This is the open-topped wet hull of a pool-cleaning robot. Millimetres; x across, y along, from the middle; z from the pool floor.
- Side frames close its ends at x ±153. Each has 3.9 holes, counterbored 6.15 × 1.25, at (y, z) = (±75, 19.6), (±127, 106), (±128, 180).
- 92 mm rollers turn at y ±150, z 46.
- A motor unit stands at z 75, screwed from below at (±65, ±43).
- Two baskets need guiding: feet y 55 to 87 at z 32, outer walls y 115 at z 192, inlets y ±73, skirts 226.4 × 21.6 inside.
- Fingers reach under the rims at x ±78, 50 wide, above z 176.
- Latch buttons slide along y at z 165: stem tapering from 9 mm at y ±165 to 8.2 at its tip, y ±131.5, two snap legs 36 apart, spring seat at y ±127.5.
- Drain valves at x ±95: 5 mm stem, 44 mm cap.
- Close the gap to the shell above the rollers, at z 133 to 136.
- Lifted, it carries 11 kg of water and motor unit. 15,000 a year.

The side frames close the ends, so I leave both ends open and draw the tub as one 3 mm trough, injection moulded in ABS. Its section follows each roller at a radius of 49 mm, which leaves 3 mm round the foam. A shelf on each outer wall closes the gap to the shell.

Six bosses at each end take the frame screws, and 6 mm spigots on them locate the frames. With 110 N in the tub, each of the twelve screws carries about 9 N.

Four hollow posts rise to z 75 for the motor unit, and their wells let the screws in from below. Each inlet is a 220 × 16 mm slot with a raised lip that enters the basket's skirt. A rib and two wedges lead each basket down onto it.

Each drain cap covers eight 9.5 mm holes from below. Notches in the outer walls make room for the fingers, and bored bosses guide the button stems.

CAD program (FreeCAD, mm):

```python
"""Tub."""

import math
import FreeCAD as App
import Part
from FreeCAD import Vector

WALL, THIN = 3, 2.5  # walls of the tub and of its inlet lips
DRAFT, CORE_DRAFT = 1.0, 0.7  # on walls; on bosses, ribs and bores
PILOT, CLEAR, BOSS, PILOT_DEEP = 2.8, 3.9, 8, 12  # for 3.5 tapping screws
SPIGOT_D, SPIGOT_H = 6, 1.2  # pilots that locate the tub in the frames
SHELL_ROWS = [(77, 200, 175, 37, 1250, 1900), (148, 190, 168.5, 32, 1700, 1350), (219, 176, 158, 25, 2700, 1000)]
BUTTON_SIZE = 36
BUTTON_Z = 165
HOOK_Y = 146.3
STEM_D = 9
GUIDE_Y = 127.5
SNAP_T, SNAP_H, SNAP_BARB, SNAP_Y = 2, 6, 1.2, 123.2  # two legs key each button and snap behind the tub's wall
AXLE_Y = 150
AXLE_Z = 46
FRAME_X = 153
TUB_Z, TUB_TOP, TUB_Y, GUARD_R, SHELF_Z = 15, 190, 125, 49, 133
TUB_SCREWS = [(75, 19.6), (127, 106), (128, 180)]
INTAKE_Y = 73
INTAKE_L = 220
INTAKE_W = 16
DRAIN_X = 95
DRAIN_HOLES = (14.5, 9.5, 8)
FLOOR_RIBS = (-45, 0, 45)
BASKET_Z = 32
LIP_Z = 30.5
GUIDE_PLAY = 0.4
FOOT_GUIDE_X = 125
FINGER_X, FINGER_W, FINGER_Z = 78, 50, 176  # notches in the tub for the fingers to get under the rim
BASKET_FOOT, BASKET_HEAD = (146, 55, 87, BASKET_Z), (151.8, 50, 118, 208)  # half length, inner side, outer side, height
MESH_T = 0.3
JOINT_Z = 80
BOX_FLANGE_T = 5
MOUNTS = [(sx * 65, sy * 43) for sx in (1, -1) for sy in (1, -1)]
X, Y, Z = Vector(1, 0, 0), Vector(0, 1, 0), Vector(0, 0, 1)
BOTH = (1, -1)


def tan(degrees):
    return math.tan(math.radians(degrees))


def polar(r, degrees, z=0.0):
    return Vector(r * math.cos(math.radians(degrees)), r * math.sin(math.radians(degrees)), z)


def rod(at, way, d, length, draft=0.0):
    """A round boss or core pin, d across at its root, that narrows along its way by the draft."""
    if draft:
        return Part.makeCone(d / 2, d / 2 - length * tan(draft), length, at, way)
    return Part.makeCylinder(d / 2, length, at, way)


def pilot(at, way, d, depth):
    """The cored hole for a tapping screw, d across half way down."""
    return rod(at, way, d + depth * tan(CORE_DRAFT), depth, CORE_DRAFT)


def rounded(half_w, half_h, r, y):
    """A rectangle with round corners, drawn across Y."""
    a, b = half_w - r, half_h - r
    corners = []
    for x, z, start in ((a, b, 0), (-a, b, 90), (-a, -b, 180), (a, -b, 270)):
        turns = [polar(r, start + t) for t in (0, 45, 90)]
        corners.append([Vector(x + p.x, y, z + p.y) for p in turns])
    edges = []
    for i, corner in enumerate(corners):
        edges += [Part.makeLine(corners[i - 1][2], corner[0]), Part.Arc(*corner).toShape()]
    return Part.Wire(edges)


def pad(at, way, w, h, length, r=0.0, draft=0.0):
    """A rectangular boss, rib or pocket with round corners, that narrows along its way; w lies along X."""
    a, b, grow = w / 2, h / 2, -length * tan(draft)
    if r:
        block = Part.makeLoft([rounded(a, b, r, 0), rounded(a + grow, b + grow, r + grow, length)], True, True)
    else:
        block = Part.makeWedge(-a, 0, -b, -b - grow, -a - grow, a, length, b, b + grow, a + grow)
    block.Placement = App.Placement(at, App.Rotation(X, math.degrees(math.atan2(way.z, way.y))))
    return block


def prism(points, length):
    """A rib or wedge from its outline in Y and Z, centred along X."""
    corners = [Vector(-length / 2, y, z) for y, z in points]
    return Part.Face(Part.makePolygon(corners + corners[:1])).extrude(X * length)


def outline(z, half_x, half_y, corner, side_bow, end_bow, inset=0.0):
    """The body in plan: bowed sides and ends with round corners."""
    side, end = Vector(half_x - side_bow, 0, 0), Vector(0, half_y - end_bow, 0)
    a, b, span = side_bow - corner, end_bow - corner, (end - side).Length
    along, way = (a * a - b * b + span * span) / (2 * span), (end - side).normalize()
    centre = side + way * along + Z.cross(way) * math.sqrt(a * a - along * along)
    first, last = (centre - side).normalize(), (centre - end).normalize()
    p, m, q = (centre + n * (corner - inset) for n in (first, (first + last).normalize(), last))
    arcs = []
    for s in BOTH:
        arcs += [Part.Arc(Vector(s * p.x, -s * p.y, z), Vector(s * (half_x - inset), 0, z), Vector(s * p.x, s * p.y, z)),
                 Part.Arc(*(Vector(s * v.x, s * v.y, z) for v in (p, m, q))),
                 Part.Arc(Vector(s * q.x, s * q.y, z), Vector(0, s * (half_y - inset), z), Vector(-s * q.x, s * q.y, z)),
                 Part.Arc(*(Vector(-s * v.x, s * v.y, z) for v in (q, m, p)))]
    return Part.Face(Part.Wire([arc.toShape() for arc in arcs]))


def shell_plan(z):
    """The shell's row at any height."""
    t = (z - SHELL_ROWS[1][0]) / (SHELL_ROWS[2][0] - SHELL_ROWS[1][0])
    return [b + t * (c - a) / 2 + t * t * (a - 2 * b + c) / 2 for a, b, c in zip(*SHELL_ROWS)]


def finger_notch(x, y):
    """A notch in the tub's wall for the fingers."""
    return pad(Vector(x, y, FINGER_Z), Z, FINGER_W, 20, 50, 0, -8)


def tub_body(inset, half_x, top=TUB_TOP):
    """The tub's section, which wraps the rollers, drawn across."""
    r, y = GUARD_R + inset, TUB_Y - inset
    knee = (y, AXLE_Z + math.sqrt(r * r - (AXLE_Y - y) ** 2))
    start = (AXLE_Y + polar(r, 178).x, AXLE_Z + polar(r, 178).y)
    middle = (AXLE_Y + polar(r, 150).x, AXLE_Z + polar(r, 150).y)
    foot = (start[0] - 1, TUB_Z + inset)
    head = (y + (top - knee[1]) * tan(DRAFT), top)

    def at(p, s):
        return Vector(-half_x, s * p[0], p[1])

    edges = [Part.makeLine(at(p, -1), at(p, 1)) for p in (foot, head)]
    for s in BOTH:
        edges += [Part.makeLine(at(foot, s), at(start, s)),
                  Part.Arc(at(start, s), at(middle, s), at(knee, s)).toShape(),
                  Part.makeLine(at(knee, s), at(head, s))]
    body = Part.Face(Part.Wire(Part.sortEdges(edges)[0])).extrude(X * (2 * half_x))
    corners = [e for e in body.Edges if abs(e.CenterOfMass.x) < 0.1
               and (e.CenterOfMass.z < TUB_Z + inset + 0.1 or abs(e.CenterOfMass.z - knee[1]) < 0.1)]
    return body.makeFillet(8 - inset, corners)


def tub_end_holes(s):
    return [pilot(Vector(s * (FRAME_X + 2), e * y, z), X * -s, PILOT, PILOT_DEEP + 2) for y, z in TUB_SCREWS for e in BOTH]


def tub_under_holes():
    """Intake slots and the wells of the motor unit's posts."""
    slots = [pad(Vector(0, e * INTAKE_Y, LIP_Z), -Z, INTAKE_L, INTAKE_W, LIP_Z - TUB_Z, 4, -2) for e in BOTH]
    return slots + [rod(Vector(x, y, JOINT_Z - BOX_FLANGE_T - WALL), -Z, 7.4, 58, -CORE_DRAFT) for x, y in MOUNTS]


def snap_slots(e):
    return [pad(Vector(s * (BUTTON_SIZE / 2 - 1.2), e * (SNAP_Y - 0.5), BUTTON_Z), Y * e, SNAP_T + SNAP_BARB + 0.4, SNAP_H - 0.5, 6) for s in BOTH]


def tub_guides(e):
    """A rib that follows the middle of a basket's outer wall from the top down, and two wedges at the inner side of its foot."""
    floor, knee = TUB_Z + WALL, TUB_TOP - 12
    low, high = (basket_at(z)[2] + MESH_T + GUIDE_PLAY for z in (BASKET_Z, knee))
    rib = prism([(e * y, z) for y, z in ((low - 0.4, floor - 1), (low, BASKET_Z), (high, knee), (TUB_Y, TUB_TOP - 0.5), (TUB_Y, floor - 1))], 10)
    flanks = pad(Vector(0, e * (low - 0.5), BASKET_Z), Vector(0, e * (knee - BASKET_Z), low - high), 1.4, 400, 40, 0, -3)
    side = basket_at(BASKET_Z + 4)[1] - GUIDE_PLAY
    wedge = prism([(e * y, z) for y, z in ((side - 13, floor), (side + 0.3, floor), (side, BASKET_Z + 4), (side - 10, BASKET_Z + 26), (side - 12, BASKET_Z + 26))], 2 * FRAME_X)
    feet = [wedge.common(pad(Vector(s * FOOT_GUIDE_X, e * side, floor), Z, 2.6, 40, 50, 0, CORE_DRAFT)) for s in BOTH]
    return [rib.common(flanks).common(tub_body(WALL / 2, FRAME_X))] + feet


def intake_lip(e):
    lip = pad(Vector(0, e * INTAKE_Y, LIP_Z), -Z, INTAKE_L + 2 * THIN, INTAKE_W + 2 * THIN, LIP_Z - TUB_Z - WALL, 4 + THIN, -2)
    return lip.makeChamfer(1.2, [edge for edge in lip.Edges if edge.CenterOfMass.z > LIP_Z - 0.01])


def basket_at(z):
    """Half length, inner and outer side of the basket at a height."""
    t = (z - BASKET_Z) / (BASKET_HEAD[3] - BASKET_Z)
    return [p + t * (q - p) for p, q in zip(BASKET_FOOT[:3], BASKET_HEAD[:3])]


floor, seat = TUB_Z + WALL, JOINT_Z - BOX_FLANGE_T

# close the gap to the shell above the rollers
shell = outline(*shell_plan(SHELF_Z + WALL), WALL + 1).translated(Z * 2).extrude(Z * -8)
shelves = [prism([(s * TUB_Y, SHELF_Z), (s * 170, SHELF_Z + 0.55), (s * 170, SHELF_Z + WALL - 0.55), (s * TUB_Y, SHELF_Z + WALL)], 2 * FRAME_X).common(shell) for s in BOTH]

tub = tub_body(0, FRAME_X).fuse(shelves)
tub = tub.fuse([rod(Vector(0, s * (TUB_Y - 1), BUTTON_Z), Y * s, STEM_D + 5, HOOK_Y - 0.3 - TUB_Y + 1, CORE_DRAFT) for s in BOTH])  # button guides
tub = tub.cut([rod(Vector(0, s * GUIDE_Y, BUTTON_Z), Y * s, STEM_D - 0.55, 30, -CORE_DRAFT) for s in BOTH])
tub = tub.cut(tub_body(WALL, FRAME_X + 1, TUB_TOP + 1))

for e in BOTH:
    tub = tub.fuse([intake_lip(e)] + tub_guides(e))
    tub = tub.cut(snap_slots(e) + [finger_notch(s * FINGER_X, e * TUB_Y) for s in BOTH])
tub = tub.fuse([rod(Vector(x, y, seat), -Z, 12, seat - floor, -CORE_DRAFT) for x, y in MOUNTS])
tub = tub.fuse([pad(Vector(x, 0, floor), Z, 2, 2 * INTAKE_Y - INTAKE_W - 3, 3.5, 0, DRAFT) for x in FLOOR_RIBS])

for s in BOTH:
    for y, z in TUB_SCREWS:
        for e in BOTH:
            at, wall = Vector(s * FRAME_X, e * y, z), Y * -e if y > TUB_Y else -Z
            tub = tub.fuse([rod(at, X * -s, BOSS - 0.4, PILOT_DEEP + 2),
                            rod(at, X * s, SPIGOT_D, SPIGOT_H, 5),
                            pad(at - X * (s * (PILOT_DEEP / 2 + 1)), wall, PILOT_DEEP + 2, BOSS - 0.4, 2.5)])
    tub = tub.removeSplitter().cut(tub_end_holes(s))
    # the drain flap's stem and the holes that it covers
    drain = Vector(s * DRAIN_X, 0, TUB_Z)
    ring, hole_d, count = DRAIN_HOLES
    tub = tub.cut([rod(drain, Z, 2 * 2.6, WALL)] + [rod(drain + polar(ring, i * 360 / count), Z, hole_d, WALL) for i in range(count)])
tub = tub.cut(tub_under_holes() + [rod(Vector(x, y, seat), -Z, CLEAR, WALL) for x, y in MOUNTS])

result = tub.removeSplitter()
Part.show(result)
```
